Design the piston of a double-acting gripper cylinder. Origin: centre of its lower face, mm.

- Bore: oval, 48 x 32, air up to 8 bar. Height 10; flat stops at both ends.
- Rod spigot 7, sealed by a 7 x 1 O-ring. The piston floats between two rubber rings, each held at 1.35 thickness. Below the lower ring is a plate 24.7 x 1.8, starting at z 0.3; above the upper ring is a 24.7 mm cap, whose underside is at z 7.7.
- Oval seal, 2 wide and 2.25 thick; guide strip 2.5 x 1.55.
- Two magnets 4 x 3 for switches at the front (-y), x ±11.
- Four rubber bumpers 6 x 3, 0.4 proud, at x ±17 on both faces.
- Air inlets must stay open at the stops: at the crown's edge near 23/5.5 and -18/12.5; at the skirt near 23/-5.5 and 16/14, up to z 4.4. The skirt's two open into flutes 0.38 deep in the bore wall, which at the stop reach from below the guide strip to z 5.7.
- 600 a year.

Ten millimetres of height must hold two rings, a seal, a guide strip and magnets, so the piston is milled from 7075-T6, mostly in one clamping.

The outline is 0.2 mm smaller than the bore all round; the strip does the guiding. The strip's groove lies at z 2.8 and the seal's at z 7.1. The seal groove ends 2 mm from the bore wall, which squeezes the 2.25 mm seal by 11%.

Recesses of 25 mm from above and below leave a web of 2.9 mm between the rubber rings. The web has a 7 mm bore with a groove for the O-ring.

The bumpers sit 2.6 mm deep in pockets of 7 mm, so they have room to spread until they are flush. Magnet pockets open in the crown. Scallops at the edge, 0.8 mm deep in the crown and 4.8 mm in the skirt, keep the inlets open at the stops. The deep ones still leave 1 mm of land below the seal groove. The guide strip crosses them in front of the inlets, and the air gets past it through the flutes in the bore wall.

The part in build123d (millimetres):

```python
"""Piston."""

from build123d import *

BREAK = 0.3  # chamfer on edges and mouths
RUN_PLAY = 0.04
BORE_L = 48
BORE_W = 32
PORTS = ((5.5, 62.5), (-5.5, 23))  # the cylinder's M5 ports that open and close: y, and height in the cylinder, which isn't used here
FEED_OPEN, FEED_CLOSE = (-18, 16.5), (16, 17.6)  # x and y of the M4 ports in the cylinder's top; only x is used here
BUFFER_SET = 0.4
PISTON_H, PISTON_PLAY = 10, 0.2
PISTON_GROOVE_Z = 7.1
PISTON_GROOVE_W = 2.6
PISTON_GROOVE = 2
BAND_T = 1.55
BAND_Z = 2.8
SCALLOP_X, SCALLOP_D, SCALLOP_H = 23, 6, (0.8, 4.8)  # keep all four inlets open at the ends of the stroke
SCALLOPS = ([(SCALLOP_X, PORTS[0][0]), (FEED_OPEN[0], 12.5)], [(SCALLOP_X, PORTS[1][0]), (FEED_CLOSE[0], 14)])  # in the crown, in the skirt
DAMPER_SET = 1.35
DAMPER_ROOM = 25
DAMPER_PLATE_T = 1.8
SEAT_SINK, WEB_T = 0.3, 2.9
SPIGOT_GROOVE_D = 8.6
SPIGOT_GROOVE_W = 1.3
BUMPER_X = 17
BUMPER_H = 3
BUMPER_ROOM = 7
MAGNET_D, MAGNET_H, MAGNET_X, MAGNET_Y = 4, 3, 11.5, -10.4  # in the crown, so that they stay beside the switches' slots in the cylinder all through the stroke
SPIGOT_D = 7
DOWN = (Align.CENTER, Align.CENTER, Align.MAX)
SIDES = (1, -1)
WEB_Z = SEAT_SINK + DAMPER_PLATE_T + DAMPER_SET
BUMPER_SEAT = BUMPER_H - BUFFER_SET
MAGNETS = [(s * MAGNET_X, MAGNET_Y) for s in SIDES]
BUMPERS = [(s * BUMPER_X, 0) for s in SIDES]
PISTON_GROOVES = ((PISTON_GROOVE_Z, PISTON_GROOVE), (BAND_Z, BAND_T + RUN_PLAY))


def mouths(points, out):
    """Places for holes that open toward out."""
    return Locations(*[Plane(origin=p, z_dir=out) for p in points])


def level(points, z):
    return [(x, y, z) for x, y in points]


def sunk(d, depth, lead=0):
    """A flat-bottomed hole under each current place, with a chamfered mouth if lead is given."""
    Cylinder(d / 2, depth, align=DOWN, mode=Mode.SUBTRACT)
    if lead:
        Cone(d / 2, d / 2 + lead, lead, align=DOWN, mode=Mode.SUBTRACT)


def oval(grow=0, z=0):
    """The bore's outline, grown by so much all round."""
    with BuildSketch(Plane.XY.offset(z)) as outline:
        SlotOverall(BORE_L + 2 * grow, BORE_W + 2 * grow)
    return outline.sketch


def end_edges(part, axis):
    """The outer edges of the two end faces along an axis."""
    flats = part.faces().filter_by(axis).sort_by(axis)
    return flats[0].outer_wire().edges() + flats[-1].outer_wire().edges()


with BuildPart() as piston:
    extrude(oval(-PISTON_PLAY), PISTON_H)
    chamfer(end_edges(piston, Axis.Z), BREAK)
    for z, depth in PISTON_GROOVES:
        extrude(oval(0, z) - oval(-depth, z), PISTON_GROOVE_W / 2, both=True, mode=Mode.SUBTRACT)
    with Locations((0, 0, PISTON_H)):
        sunk(DAMPER_ROOM, PISTON_H - WEB_Z - WEB_T, BREAK)
    with mouths([(0, 0, 0)], (0, 0, -1)):
        sunk(DAMPER_ROOM, WEB_Z, BREAK)
    Hole(SPIGOT_D / 2)
    with Locations((0, 0, WEB_Z + WEB_T / 2)):
        Cylinder(SPIGOT_GROOVE_D / 2, SPIGOT_GROOVE_W, mode=Mode.SUBTRACT)
    for places, z, out, depth in zip(SCALLOPS, (PISTON_H, 0), SIDES, SCALLOP_H):
        with mouths(level(places, z), (0, 0, out)):
            sunk(SCALLOP_D, depth)
        with mouths(level(BUMPERS, z), (0, 0, out)):
            sunk(BUMPER_ROOM, BUMPER_SEAT)
    with Locations(level(MAGNETS, PISTON_H)):
        sunk(MAGNET_D + 0.1, MAGNET_H + 0.2)

result = piston.part
```
